- Job: closes the battery bay in the top of a survey drone's nose; opened by hand at every battery change.
- Datum: x from the centre plane, y aft of the nose, z up from the belly, in mm.
- Fuselage seat: level at z 131, from y 150 to 290. The front wall is upright; the rear wall leans 16° aft. The opening in the seat is 82 wide.
- The outside continues the hull: crown at z 150, 172 and 189 at y 150, 200 and 250; about 128 wide at the rear.
- A plywood tongue, 44 × 24 × 3, is glued under the front, from y 140 to 164, top at z 131. It hooks under the fuselage.
- Two magnets, 8 × 3, face those in the seat at x ±56, y 272.
- A pull tab sticks to the right side.
- Load: about 6 N of suction in a 25 m/s dive. Sun and dust.
- 1,500 a year, as light as possible.

The hatch has to match a curved hull, weigh little and take only 6 N, so it is moulded in 30 g/l bead foam and painted. The mould parts on the flat seat and along the leaning back.

It is hollow from y 166 to 260 under a shell of about 8 mm, with 2° of draft. The 16 mm ahead of the hollow stays solid as a glue face for the tongue. The rear stays solid too, and holds the magnets in pockets 8 across and 3 deep, flush with the seat.

A gap of 0.4 at each end lets it swing in, tongue first. At the rear a lip 81 wide and 5 deep drops into the 82 opening and centres the hatch, because magnets alone let it slide sideways. A groove 1.2 wide and 0.5 deep runs along each side, 6 above the lower edge.

The part in CadQuery (millimetres):

```python
"""Hatch."""

import math
import cadquery as cq

DRAFT = 2
LENGTH = 1230
HULL = [
    (0, 4, 85, 92, 2.4, 85.6, 88, 0.8),
    (8, 16, 79, 101, 9, 81, 88, 0.8),
    (30, 33, 71, 119, 19, 73, 87, 0.8),
    (52, 42, 59, 132, 25, 65, 86, 0.8),
    (70, 48, 37, 139, 31, 60, 86, 0.8),
    (105, 57, 19, 146, 42, 56, 85, 0.85),
    (150, 62, 7, 150, 48, 53, 84, 0.9),
    (200, 64, 3, 172, 51, 51, 84, 0.85),
    (250, 65, 2.3, 189, 52, 50, 84, 0.85),
    (320, 65, 2.3, 195, 52, 48, 84, 0.88),
    (450, 65, 2.3, 195, 52, 48, 84, 0.92),
    (620, 63, 2.3, 179, 50, 48, 82, 0.95),
    (740, 57, 6, 167, 45, 48, 82, 0.9),
    (860, 48, 17, 155, 37, 48, 82, 0.85),
    (980, 39, 30, 141, 29, 50, 80, 0.85),
    (1090, 31, 44, 120, 22, 56, 80, 0.85),
    (1190, 20, 60, 102, 13, 65, 80, 0.8),
    (1222, 10, 70, 92, 6, 72, 80, 0.8),
    (LENGTH, 3, 77, 83, 1.8, 77.6, 80, 0.8),
]
SEAM_W = 1.2
SEAM_DEEP = 0.5
HATCH_Y, HATCH_Z, HATCH_LEAN, HATCH_HALF, HATCH_GAP = (150, 290), 131, 16, 41, 0.4
HATCH_SEAM_Z = 137
MAGNET_D, MAGNET_T, MAGNET_AT = 8, 3, (56, 272)
HATCH_WALL = 8
SIDES = (1, -1)  # left, right


def curve(points):
    """A cubic B-spline on these control points."""
    last = len(points) - 3

    def at_knot(k):
        a, b, c, d = max(k - 2, 0), max(k - 1, 0), min(k + 1, last), min(k + 2, last)
        before = between(points[k], points[k + 1], (k - a) / (c - a))
        after = between(points[k + 1], points[k + 2], (k - b) / (d - b))
        return between(before, after, (k - b) / (c - b))

    return cq.Edge.makeSpline(
        [at_knot(k) for k in range(last + 1)],
        tangents=[(points[1] - points[0]) * 3, (points[-1] - points[-2]) * 3],
        parameters=[float(k) for k in range(last + 1)],
        scale=False,
    )


def between(a, b, t):
    return a + (b - a) * t


def count_to(keys, key):
    """How many of the sorted keys lie at or below key."""
    return sum(k <= key for k in keys)


def row_at(keys, rows, key):
    """The row at key, on curves that pass through the given rows and never overshoot them."""
    k = min(max(count_to(keys, key) - 1, 0), len(keys) - 2)

    def slope(i, column):
        p, q = ((rows[j + 1][column] - rows[j][column]) / (keys[j + 1] - keys[j]) for j in (max(i - 1, 0), min(i, len(keys) - 2)))
        return 2 * p * q / (p + q) if p * q > 0 else 0

    h = keys[k + 1] - keys[k]
    t = (key - keys[k]) / h
    return [(1 + 2 * t) * (1 - t) ** 2 * rows[k][c] + t * t * (3 - 2 * t) * rows[k + 1][c] + h * t * (1 - t) * ((1 - t) * slope(k, c) - t * slope(k + 1, c)) for c in range(len(rows[0]))]


def hull_row(y):
    turn = lambda station: math.acos(max(-1, 1 - 2 * station / LENGTH))
    return row_at([turn(r[0]) for r in HULL], [r[1:] for r in HULL], turn(y))


def hull_points(y, wall=0):
    """Control points of the left half of the fuselage's section, from keel to crown; with wall, of the room inside."""
    row = hull_row(y)
    if wall:
        inward = [way * wall * math.hypot(1, (b - a) / 20) for way, a, b in zip((-1, 1, -1, -1, 1, 0, 0), hull_row(y - 10), hull_row(y + 10))]
        row = [size + step for size, step in zip(row, inward)]
        row[4] = max(hull_row(y)[4] + wall / 2, row[1] + 2)
    half, keel, crown, hull, shoulder, chine, full = row
    deep, flare, high = shoulder - keel, chine - shoulder, crown - chine
    return [cq.Vector(x, y, z) for x, z in (
        (0, keel), (0.45 * hull, keel + 0.015 * deep), (0.8 * hull, keel + 0.03 * deep), (0.96 * hull, keel + 0.12 * deep),
        (0.98 * hull, keel + 0.5 * deep), (hull, keel + 0.9 * deep), (between(hull, half, 0.15), shoulder + 0.1 * flare),
        (between(hull, half, 0.9), shoulder + 0.35 * flare), (half, chine), (half, chine + 0.35 * high),
        (between(1, full, 0.2) * half, chine + 0.7 * high), (0.85 * full * half, crown - 0.06 * high), (0.3 * half, crown - 0.005 * high), (0, crown))]


def hull_line(y, grow=0):
    """The same points, moved out square to the surface by grow."""
    points = hull_points(y)
    if not grow:
        return points
    ways = [(points[min(k + 1, len(points) - 1)] - points[max(k - 1, 0)]).normalized() for k in range(len(points))]
    outs = [cq.Vector(w.z if p.x else 0, 0, -w.x) for p, w in zip(points, ways)]
    return [p + out * (grow * min(math.hypot(1, (b - a).dot(out) / 2), 2)) for p, out, a, b in zip(points, outs, hull_points(y - 1), hull_points(y + 1))]


def hull_point(y, z, grow=0):
    """Where the left side passes this height."""
    points = hull_line(y, grow)
    half = curve(points)
    low, high = 0.0, float(len(points) - 3)
    while high - low > 1e-6:
        middle = (low + high) / 2
        if half.positionAt(middle, mode="parameter").z < z:
            low = middle
        else:
            high = middle
    return half.positionAt(low, mode="parameter")


def stations(start, end):
    """Where the fuselage is cut for a loft that covers start to end; the cuts lie closer at nose and tail."""
    cuts = [LENGTH * (1 - math.cos(math.pi * k / 56)) / 2 for k in range(57)]
    return cuts[max(count_to(cuts, start) - 1, 0):count_to(cuts, end) + 1]


def mirrored(points):
    return [cq.Vector(-p.x, p.y, p.z) for p in points[::-1]]


def hull(start=0, end=LENGTH, wall=0):
    """The fuselage's outer body; with wall, the room inside."""
    lines = [hull_points(y, wall) for y in stations(start, end)]
    body = cq.Solid.makeLoft([cq.Wire.assembleEdges([curve(p), curve(mirrored(p))]) for p in lines])
    return cq.Workplane(obj=body)


def rounded(width, height, radius):
    return cq.Sketch().rect(width, height).vertices().fillet(radius)


def trough(x, y, z):
    """A pocket between these limits with round corners and draft; it is open at z[0]."""
    return (
        cq.Workplane("XY", origin=(sum(x) / 2, sum(y) / 2, z[0]))
        .placeSketch(rounded(x[1] - x[0], y[1] - y[0], 3))
        .extrude(z[1] - z[0], taper=DRAFT)
    )


def hatch_cut(gap=0):
    lean = math.tan(math.radians(HATCH_LEAN)) * 80
    return (
        cq.Workplane("YZ", origin=(-100, 0, 0))
        .polyline([
            (HATCH_Y[0] + gap, HATCH_Z),
            (HATCH_Y[1] - gap, HATCH_Z),
            (HATCH_Y[1] + lean - gap, HATCH_Z + 80),
            (HATCH_Y[0] + gap, HATCH_Z + 80),
        ])
        .close()
        .extrude(200)
    )


def hatch_room():
    magnets = (
        cq.Workplane("XY", origin=(0, 0, HATCH_Z))
        .pushPoints([(side * MAGNET_AT[0], MAGNET_AT[1]) for side in SIDES])
        .circle(MAGNET_D / 2)
        .extrude(MAGNET_T)
    )
    return (
        trough((-70, 70), (HATCH_Y[0] + 16, MAGNET_AT[1] - MAGNET_D / 2 - HATCH_WALL), (HATCH_Z, 200))
        .intersect(hull(100, 350, wall=HATCH_WALL))
        .union(magnets)
    )


def hatch_body():
    floor = [hull_point(y, HATCH_SEAM_Z, -SEAM_DEEP) for y in range(HATCH_Y[0], HATCH_Y[1] + 21, 10)]
    inside = (
        cq.Workplane("XY", origin=(0, 0, HATCH_SEAM_Z))
        .moveTo(0, floor[0].y)
        .lineTo(floor[0].x, floor[0].y)
        .spline([(p.x, p.y) for p in floor[1:]], includeCurrent=True)
        .lineTo(0, floor[-1].y)
        .close()
        .extrude(SEAM_W, both=True)
    )
    seam = (
        cq.Workplane("XY", origin=(-100, HATCH_Y[0] + 8, HATCH_SEAM_Z - SEAM_W / 2))
        .box(200, HATCH_Y[1] - HATCH_Y[0] + 2, SEAM_W, centered=False)
        .cut(inside)
        .cut(inside.mirror("YZ"))
    )
    # a lip that drops into the opening
    lip = (
        cq.Workplane("XY", origin=(0, HATCH_Y[1] - 3.3, HATCH_Z))
        .placeSketch(rounded(2 * HATCH_HALF - 1, 5, 2))
        .extrude(-5, taper=5)
    )
    return hull(100, 350).cut(seam).intersect(hatch_cut(HATCH_GAP)).union(lip)


result = hatch_body().cut(hatch_room())
```
